This part joins a small gearmotor to a tendon drum that must slip at 0.12 N m. All heights are from the gearbox's face.

The motor's shaft is 3 mm across, 2.5 mm over its flat, and ends at 10 mm. Two screw heads beside it, 9 mm apart and 3 mm across, reach up to 3.4 mm. The drum is 4.6 mm long with a 3.03 mm bore and must start at 10.9 mm. On it lie a disc spring of 6 x 3.2 mm, 0.34 mm high when loaded to 120 N, and a thin M3 nut to ISO 4035. A fixed case surrounds everything with a 6.8 mm bore up to 18 mm; from there to 20.2 mm it offers a 2 mm bearing hole.

The tendon pulls sideways with up to 52 N at 12.3 mm. We need 30 a year.

Everything here must run true to one axis, so the hub is turned from bar. Drum seat, thread and journal are cut in one set-up, and the shaft's bore after turning the piece round. I choose 7075 aluminium for the thin end.

The 6 mm body starts at 3.9 mm, half a millimetre above the screw heads. Its bore is 3.05 mm and ends 0.15 mm beyond the shaft. An M2 set screw bears on the shaft's flat; a 2 mm long one ends flush, so it clears the case. The body's front face is one side of the clutch. From it a 3 mm spindle carries the drum, with an M3 thread from 15 to 17.7 mm for spring and nut.

A 1.95 mm journal runs on into the case's bearing. It takes about 52 × 12.3 / 19 = 34 N that would otherwise bend the gearbox's shaft. The spindle is bent hardest at the thread's inner end, with 34 × 4 / 1.34 = 101 MPa, which this alloy bears easily.

The part in CadQuery (millimetres):

```python
"""Clutch hub. Its set screw bears on the flat of the motor's shaft; the drum is squeezed against its face."""

import cadquery as cq

HUB_D, HUB_FROM, HUB_TO, HUB_BORE, HUB_FLOOR, HUB_CHAMFER, SET_SCREW_Z = 6, 3.9, 10.9, 3.05, 10.15, 0.3, 7
SPINDLE_D = 3
SPINDLE_TO = 17.7
JOURNAL_D = 1.95
JOURNAL_TO = 20


def turned(*outline):
    """A solid of revolution about z, from (radius, z) corners."""
    return cq.Workplane("XZ").polyline(outline).close().revolve(360, (0, 0, 0), (0, 1, 0))


r, spindle, journal = HUB_D / 2, SPINDLE_D / 2, JOURNAL_D / 2
hub = turned((HUB_BORE / 2 + HUB_CHAMFER, HUB_FROM), (r, HUB_FROM), (r, HUB_TO), (spindle, HUB_TO), (spindle, SPINDLE_TO - HUB_CHAMFER), (spindle - HUB_CHAMFER, SPINDLE_TO),
             (journal, SPINDLE_TO), (journal, JOURNAL_TO - HUB_CHAMFER), (journal - HUB_CHAMFER, JOURNAL_TO), (0, JOURNAL_TO),
             (0, HUB_FLOOR), (HUB_BORE / 2, HUB_FLOOR), (HUB_BORE / 2, HUB_FROM + HUB_CHAMFER))
hub = hub.cut(cq.Workplane("XZ").center(0, SET_SCREW_Z).circle(1).extrude(-HUB_D))  # M2

result = hub
```
